Moving upper half of a ±10° tilting mount for a camera positioner. Datum: the tilt axis, x along it, z up.
- On top, at z −96: a 6 mm spacer and on it a stage, with, through the spacer, M6 screws at (25, −25), (−25, −25), (−25, 25) and 3 mm dowels at (−26, −15), (26, 15); a cable grip with M3 screws at (±12, 29.5).
- Below: a 68 mm square base with an arc of radius 117 and a 20 mm wide tongue up to radius 111.3, grooved on both sides. Its +x face bears a scale of single degrees, just below the arc.
- Two gibs grip the grooves: 6.2 wide, centres x ±13.3, tops at z −105.3, screws at y ±22. One is fixed; the other must be pressed inward to remove play and to lock.
- A drive sector, 6 wide and 52 long, back at z −101.5, M3 threads at y ±10. Its height sets the tooth mesh.
- A 3 mm stop pin at (13.3, 0).
- Load: 65 N and 5 N m. 60 a year.

Like any fine slide it needs a true arc, so it is milled from C360 brass and its radius-117 underside lapped. A channel from x −16.8 to +16.4 clears tongue and gibs. The fixed gib lies against the +x wall; the other has 0.4 mm behind it.

That gib hangs on two shoulder screws, 4 mm in diameter, in 4.8 mm slots, so it can move sideways but drop no more than 0.05 mm. Seats 3.3 mm deep would leave 6.0 mm of roof under a 6 mm shoulder: there would be no end float, and a slightly short shoulder would pinch the gib. The seats are therefore sunk 3.35 mm deep, which leaves 5.95 mm of roof and gives 0.05 mm of float. Three M4 holes through the 17.2 mm thick −x cheek take two set screws for play and a thumb screw between them for locking.

The sector lies in a groove 6.3 mm wide. With 0.15 mm free on each side, only the groove's floor places it, and so sets the mesh. The roof is 9.3 mm thick over the channel, enough for 5.5 mm of M3 thread. The M6 threads are 8 mm deep and sit over the full cheeks. Three index marks on one side make a short vernier.

The part in CadQuery (millimetres):

```python
"""Goniometer top."""

import math
import cadquery as cq

PITCH = {2: 0.4, 2.5: 0.45, 3: 0.5, 4: 0.7, 5: 0.8, 6: 1.0}
CLEAR = {2: 2.4, 2.5: 2.9, 3: 3.4, 4: 4.5, 5: 5.5, 6: 6.6}
CBORE = {2: 4.2, 3: 6.2, 6: 11}
LEAD_IN = 0.3  # chamfer at the mouths of the dowel holes
DOWEL, DOWEL_PRESS = 3, 2.98
GRID = 25  # M6 on the 25 mm grid of a metric breadboard
STAGE_HOLES = [(GRID, -GRID), (-GRID, -GRID), (-GRID, GRID)]
STAGE_DOWELS = [(-26, -15), (26, 15)]
GRIP_Y = 29.5
GRIP_SCREW_X = 12
GRIP_TAP = 5.5
GONIO = 68
GONIO_H = 29
PIVOT_H = 96
GONIO_TOP, GONIO_BOTTOM = -PIVOT_H, -PIVOT_H - GONIO_H
WAY_R = 117  # lapped, greased and drawn down by the gibs: it has no play
TONGUE_W = 20
CHANNEL_Z = -105.3
GIB_W = 6.2
GIB_GAP = 0.2
GIB_SCREW_Y = 22
GIB_X, GIB_BACK = TONGUE_W / 2 + GIB_GAP + GIB_W / 2, TONGUE_W / 2 + GIB_GAP + GIB_W
GIB_ROOM = 0.4
GIB_SET = [(-14, -111), (14, -111)]
SHOULDER_L = 6
SHOULDER_FLOAT = 0.05  # end float, so that the shoulder screws don't pinch the sliding gib
SHOULDER_SEAT = 8
SHOULDER_SLOT = (4.8, 4.04)
SECTOR_L, SECTOR_W, SECTOR_Z, SECTOR_SCREW_Y = 52, 6, -101.5, 10
SECTOR_PLAY = 0.15  # on each side in its groove, whose floor alone sets the mesh
LOCK_R = 112
TICK_W, TICK_DEEP, TICK_GAP = 1, 0.2, 0.6
HEAD_SINK = 3.2  # depth of M3 counterbores
STAGE_TAP = 8
EDGE_DOWEL_SEAT = (DOWEL_PRESS, 4.4)


def turned(*profile):
    """A solid of revolution about z from (diameter, z) corners."""
    points = [(d / 2, z) for d, z in profile]
    return cq.Workplane("XZ").polyline(points).close().revolve(360, (0, 0, 0), (0, 1, 0)).val()


def drilled(d, depth, mouth):
    """A hole down from z = 0 with a 140 degree point, and a 90 degree mouth of that diameter."""
    tip = -depth - d / 2 * math.tan(math.radians(20))
    return turned((0, 0), (mouth, 0), (d, (d - mouth) / 2), (d, -depth), (0, tip))


def tapped(size, depth):
    """A blind thread down from z = 0; the core hole runs two pitches further."""
    core, end = size - PITCH[size], depth + 2 * PITCH[size]
    tip = -end - core / 2 * math.tan(math.radians(20))
    return turned((0, 0), (size, 0), (size, -depth), (core, -depth), (core, -end), (0, tip))


def index_ticks():
    """(angle, from radius, to radius) of the index and its two neighbours."""
    start = WAY_R - TICK_GAP - TICK_W / 2
    return [(a, start - (2 if a else 4), start) for a in (-0.9, 0, 0.9)]  # a short vernier


SHOULDER_SINK = GONIO_TOP - CHANNEL_Z - SHOULDER_L + SHOULDER_FLOAT


def gib_screws(side):
    return [(side * GIB_X, y) for y in (-GIB_SCREW_Y, GIB_SCREW_Y)]


def grip_screws():
    return [(x, GRIP_Y) for x in (-GRIP_SCREW_X, GRIP_SCREW_X)]


def sector_screws():
    return [(0, -SECTOR_SCREW_Y), (0, SECTOR_SCREW_Y)]


# block between the top face and an arc about the tilt axis
way_end = -math.sqrt(WAY_R ** 2 - (GONIO / 2) ** 2)
top = (
    cq.Workplane("YZ", origin=(-GONIO / 2, 0, 0))
    .moveTo(-GONIO / 2, way_end)
    .threePointArc((0, -WAY_R), (GONIO / 2, way_end))
    .lineTo(GONIO / 2, GONIO_TOP)
    .lineTo(-GONIO / 2, GONIO_TOP)
    .close()
    .extrude(GONIO)
)

# The fixed gib lies against the +x wall of the channel.
channel = (
    cq.Workplane("XY")
    .box(2 * GIB_BACK + GIB_ROOM, 2 * GONIO, CHANNEL_Z - GONIO_BOTTOM, centered=(False, True, False))
    .translate((-GIB_BACK - GIB_ROOM, 0, GONIO_BOTTOM))
)
sector_groove = (
    cq.Workplane("XY", origin=(0, 0, CHANNEL_Z))
    .rect(SECTOR_W + 2 * SECTOR_PLAY, SECTOR_L + 6)
    .extrude(SECTOR_Z - CHANNEL_Z)
    .edges("|Z")
    .fillet(2.2)
)
top = top.cut(channel).cut(sector_groove)

# holes from the top face
stage_thread = tapped(6, STAGE_TAP)
stage_dowel = drilled(*EDGE_DOWEL_SEAT, DOWEL + 2 * LEAD_IN)
grip_thread = tapped(3, GRIP_TAP)
gib_dowel = drilled(DOWEL_PRESS, 10, DOWEL + 2 * LEAD_IN)
top = (
    top.faces(">Z")
    .workplane(origin=(0, 0, GONIO_TOP))
    .pushPoints(gib_screws(-1))
    .slot2D(*SHOULDER_SLOT)
    .cutThruAll()
    .pushPoints(gib_screws(-1))
    .hole(SHOULDER_SEAT, SHOULDER_SINK)
    .pushPoints(gib_screws(1) + sector_screws())
    .cboreHole(CLEAR[3], CBORE[3], HEAD_SINK)
    .pushPoints(STAGE_HOLES)
    .cutEach(lambda loc: stage_thread.moved(loc), True)
    .pushPoints(STAGE_DOWELS)
    .cutEach(lambda loc: stage_dowel.moved(loc), True)
    .pushPoints(grip_screws())
    .cutEach(lambda loc: grip_thread.moved(loc), True)
    .pushPoints([(GIB_X, 0)])
    .cutEach(lambda loc: gib_dowel.moved(loc), True)
)

# set screw and lock holes through the -x cheek into the channel
cheek_holes = (
    cq.Workplane("YZ", origin=(-GONIO / 2, 0, 0))
    .pushPoints([*GIB_SET, (0, -LOCK_R)])
    .circle(4 / 2)
    .extrude(GONIO / 2)
)
top = top.cut(cheek_holes)

for angle, start, end in index_ticks():
    tick = (
        cq.Workplane("YZ", origin=(GONIO / 2, 0, 0))
        .transformed(rotate=(0, 0, angle - 90))
        .center((start + end) / 2, 0)
        .slot2D(end - start + TICK_W, TICK_W)
        .extrude(-TICK_DEEP)
    )
    top = top.cut(tick)

result = top
```
